At each end of a robot's wrist shaft a taper roller bearing sits in a Ø80 bore and needs a cover that also holds its outer ring in place. Depths are taken from the flat, Ø156 face round the bore. The outer ring ends at 5 mm, and a pack of shims about 1 mm thick, Ø63 to Ø80, lies on it to set the preload. The shaft and inner ring also end at 5 mm and turn. Six M6 threads are on Ø120. The ring pushes outward with up to 5 kN. The cover has to take a taper grease plug, M6 × 1, on its axis, and stand dust and hosing. With two on each robot, that makes 300 a year.

The cover works as a clamp first: its spigot has to press the shims evenly. It is 4 mm long, so it meets a 1 mm pack just as the flange meets the face, and Ø79.9, so it slides into the bore and centres the screw holes. Inside it is hollowed to Ø71, clear of the turning ring and shaft.

The hollow goes on 8 mm beyond the face and holds grease in front of the bearing. A flat 8 mm cover would have no metal left there, so the middle rises in a crown, Ø96 tapering to Ø90 and 18 mm high. That leaves a 10 mm floor, enough thread for the taper plug.

The Ø148 × 8 flange has six 6.6 mm holes; each screw carries under 1 kN of the thrust. The bare joint between flange and face wouldn't keep out hosing, so a thin bead of anaerobic flange sealant goes on inside the screw circle at assembly, once the shims are chosen; it still lets metal meet metal, so the preload stays as set. The bead has to be renewed whenever the cap comes off. C45 turned from bar, spigot first, is accurate enough without any tooling. It is painted, with the spigot masked to keep its fit. The flange's underside is masked too: a coat of some 0.06 mm there would hold the spigot off the shims, and the preload is set in hundredths.

The part in build123d (millimetres):

```python
"""Wrist cap."""

import math
from collections import namedtuple
from build123d import *

X, Y, Z, ORIGIN = Vector(1, 0, 0), Vector(0, 1, 0), Vector(0, 0, 1), Vector()
DRAFT = 1.5
LEAD_IN = 0.8
SLIP = 0.05
PITCH = {3: 0.5, 4: 0.7, 5: 0.8, 6: 1, 8: 1.25, 10: 1.5, 12: 1.75, 16: 2, 20: 2.5, 24: 3}
TAP_DRILL = {(8, 1.25): 6.8, (12, 1.75): 10.2}  # the others are the thread less its pitch
CLEAR = {3: 3.4, 4: 4.5, 5: 5.5, 6: 6.6, 8: 9, 10: 11, 12: 13.5, 16: 17.5, 20: 22}
FORK_BEARING = (50, 80, 20)
WRIST_CAP = (148, 120, 6)


def facing(at, out):
    """The plane at a point whose normal is out."""
    return Plane(at, x_dir=Y if abs(out.X) > 0.9 else X, z_dir=out)


def circle(at, out, diameter, count, start=0):
    """Points at even steps on a bolt circle."""
    return polar(at, out, [(diameter / 2, start + 360 * k / count) for k in range(count)])


def polar(at, out, spots):
    return [facing(at, out).from_local_coords(Vector(r, 0).rotate(Axis.Z, angle)) for r, angle in spots]


def belt(wheels):
    """The face inside a belt that runs counter-clockwise round circles (u, v, r); r is negative in a hollow and 0 at a sharp corner."""
    runs, edges = [], []
    for (u0, v0, r0), (u1, v1, r1) in zip(wheels, wheels[1:] + wheels[:1]):
        turn = math.atan2(v1 - v0, u1 - u0) - math.acos((r0 - r1) / math.hypot(u1 - u0, v1 - v0))
        out = Vector(math.cos(turn), math.sin(turn))
        runs.append((Vector(u0, v0) + out * r0, Vector(u1, v1) + out * r1))
    for (a, b), (c, _) in zip(runs, runs[1:] + runs[:1]):
        edges += [Edge.make_line(a, b)] + ([Edge.make_tangent_arc(b, b - a, c)] if (c - b).length > 1e-6 else [])
    return Face(Wire(edges))


def rounded(corners):
    """The face with these corners (u, v) or (u, v, radius); a negative radius is a chamfer."""
    if sum(a[0] * b[1] - b[0] * a[1] for a, b in zip(corners, corners[1:] + corners[:1])) < 0:
        corners = corners[::-1]
    wheels = []
    for before, here, after in zip(corners[-1:] + corners[:-1], corners, corners[1:] + corners[:1]):
        p, r = Vector(here[:2]), here[2] if len(here) > 2 else 0
        a, b = (Vector(before[:2]) - p).normalized(), (Vector(after[:2]) - p).normalized()
        if r < 0:
            wheels += [(*tuple(p - way * r)[:2], 0) for way in (a, b)]
            continue
        centre = p + (a + b).normalized() * (r / math.sin(math.radians(a.get_angle(b)) / 2)) if r else p
        wheels.append((centre.X, centre.Y, math.copysign(r, b.cross(a).Z)))
    return belt(wheels)


def oblong(u0, v0, u1, v1, r=0):
    return rounded([(u0, v0, r), (u1, v0, r), (u1, v1, r), (u0, v1, r)])


def block(face, z0, z1, edge=0, parting=None, on=Plane.XY):
    """A sketch extruded from z0 to z1 with rounded edges; with a parting, it has draft both ways from there."""
    if parting is None:
        with BuildPart() as body:
            extrude(Pos(0, 0, z0) * face, z1 - z0, dir=Z)
            if edge:
                fillet(body.faces().sort_by(Axis.Z)[0].edges() + body.faces().sort_by(Axis.Z)[-1].edges(), edge)
        return body.part.solid().moved(on.location)
    middle, halves = min(max(parting, z0), z1), []
    for z in (z for z in (z0, z1) if z != middle):
        with BuildPart() as half:
            extrude(face, abs(z - middle), dir=Z, taper=DRAFT)
            if edge:
                fillet(half.faces().sort_by(Axis.Z)[-1].edges(), edge)
        halves.append(half.part if z > middle else half.part.mirror(Plane.XY))
    with BuildPart() as body:
        add(halves)
    return body.part.solid().moved(on.location * Pos(0, 0, middle))


def turned(profile, at=ORIGIN, out=Z):
    """A half section (radius, height) revolved about out."""
    with BuildPart() as body:
        revolve(Plane.XZ * rounded(profile), Axis.Z)
    return body.part.solid().moved(facing(at, out).location)


Bore = namedtuple("Bore", "at out face steps")  # a round face at at, and below it steps (diameter, depth)
Pad = namedtuple("Pad", "at out wide high")  # a flat face
Groove = namedtuple("Groove", "at out wide high corner width depth")  # for an O-ring round a window; sizes of its middle line
Holes = namedtuple("Holes", "points out kind d depth through sink pitch")
ABOVE = 60  # a cutter clears all that stands this far over its face


def tapped(points, out, size, depth, through=False, pitch=None):
    return Holes(points, out, "tap", size, depth, through, None, pitch or PITCH[size])


def drilled(points, out, d, depth, sink=None, through=True):
    """sink: a counterbore (diameter, depth)."""
    return Holes(points, out, "drill", d, depth, through, sink, 0)


def groove_line(groove, grow=0):
    return oblong(-groove.wide / 2 - grow, -groove.high / 2 - grow, groove.wide / 2 + grow, groove.high / 2 + grow, groove.corner + grow)


def drill_depth(holes):
    """How deep the drill's full diameter goes."""
    return holes.depth + (1 if holes.through else {"tap": 2.5 * holes.pitch, "ream": 2, "drill": 0}[holes.kind])


def drill_size(holes):
    return round(holes.d - (0.2 if holes.d < 13 else 0.5), 1) if holes.kind == "ream" else TAP_DRILL.get((holes.d, holes.pitch), holes.d - holes.pitch)


def cutters(feature):
    """The solids that a feature takes away."""
    if isinstance(feature, Pad):
        return [block(oblong(-feature.wide / 2, -feature.high / 2, feature.wide / 2, feature.high / 2, 12), 0, ABOVE, on=facing(feature.at, feature.out))]
    if isinstance(feature, Groove):
        return [block(groove_line(feature, feature.width / 2) - groove_line(feature, -feature.width / 2), -feature.depth, 1, on=facing(feature.at, feature.out))]
    if isinstance(feature, Bore):
        r = (feature.face or feature.steps[0][0] + 2 * LEAD_IN) / 2
        top = ABOVE if feature.face else 1
        section, floor = [(0, top), (r, top), (r, 0)], 0
        for d, depth in feature.steps:
            section += [(d / 2 + LEAD_IN, floor), (d / 2, floor - LEAD_IN), (d / 2, -depth)]
            floor = -depth
        return [turned(list(dict.fromkeys(section + [(0, floor)])), feature.at, feature.out)]
    r, core, deep = feature.d / 2, drill_size(feature) / 2, drill_depth(feature)
    mouth = [(feature.sink[0] / 2, 1), (feature.sink[0] / 2, -feature.sink[1]), (r, -feature.sink[1])] if feature.sink else [(r, 1)]
    if feature.through:
        floor = [(r, -deep), (0, -deep)]
    else:
        floor = [(r, -feature.depth), (core, -feature.depth), (core, -deep), (0, -deep - core * math.tan(math.radians(31)))]
    tool = turned(list(dict.fromkeys([(0, 1), *mouth, *floor])))
    return [tool.moved(facing(p, feature.out).location) for p in feature.points]


def machine(features):
    """Cuts seats, faces and holes into the piece that is being built."""
    if features:
        add([tool for feature in features for tool in cutters(feature)], mode=Mode.SUBTRACT)


def section(*corners):
    """A half section with its chamfers drawn out."""
    points = []
    for before, here, after in zip(corners[-1:] + corners[:-1], corners, corners[1:] + corners[:1]):
        p = Vector(here[:2])
        points += [p + (Vector(q[:2]) - p).normalized() * here[2] for q in (before, after)] if len(here) > 2 else [p]
    return [(round(p.X, 4), round(p.Y, 4)) for p in points]


def cap_section(cap, seat, spigot, inside, thick, crown=()):
    """A bearing cap; its spigot centres it and bears on the outer ring's shims. crown: the raised middle."""
    r = seat / 2 - SLIP
    return section((0, inside[1]), (inside[0] / 2, inside[1]), (inside[0] / 2, -spigot), (r, -spigot, 0.6), (r, 0), (cap[0] / 2, 0, 0.5), (cap[0] / 2, thick, 1.5), *(crown or [(0, thick)]))


def cap_cuts(cap, size, thick):
    return [drilled(circle(Z * thick, Z, cap[1], cap[2], 180 / cap[2]), Z, CLEAR[size], thick)]


CAP_THICK = 8
WRIST_CROWN = 18
# The spigot and the flange's underside are masked from paint; at assembly a thin bead of anaerobic flange sealant goes on the underside, inside the screw circle
WRIST_CAP_SECTION = cap_section(WRIST_CAP, FORK_BEARING[1], 4, (71, 8), CAP_THICK, [(48, CAP_THICK), (45, WRIST_CROWN, 1.5), (0, WRIST_CROWN)])
WRIST_CAP_CUTS = cap_cuts(WRIST_CAP, 6, CAP_THICK) + [tapped([Z * WRIST_CROWN], Z, 6, WRIST_CROWN - 8, through=True)]
profile = WRIST_CAP_SECTION
cuts = WRIST_CAP_CUTS
groove = None

with BuildPart() as piece:
    revolve(Plane.XZ * rounded(profile), Axis.Z)
    if groove:
        root, z0, z1 = groove
        revolve(Plane.XZ * oblong(root / 2, z0, root / 2 + 5, z1), Axis.Z, mode=Mode.SUBTRACT)
    machine(cuts)

result = piece.part
```
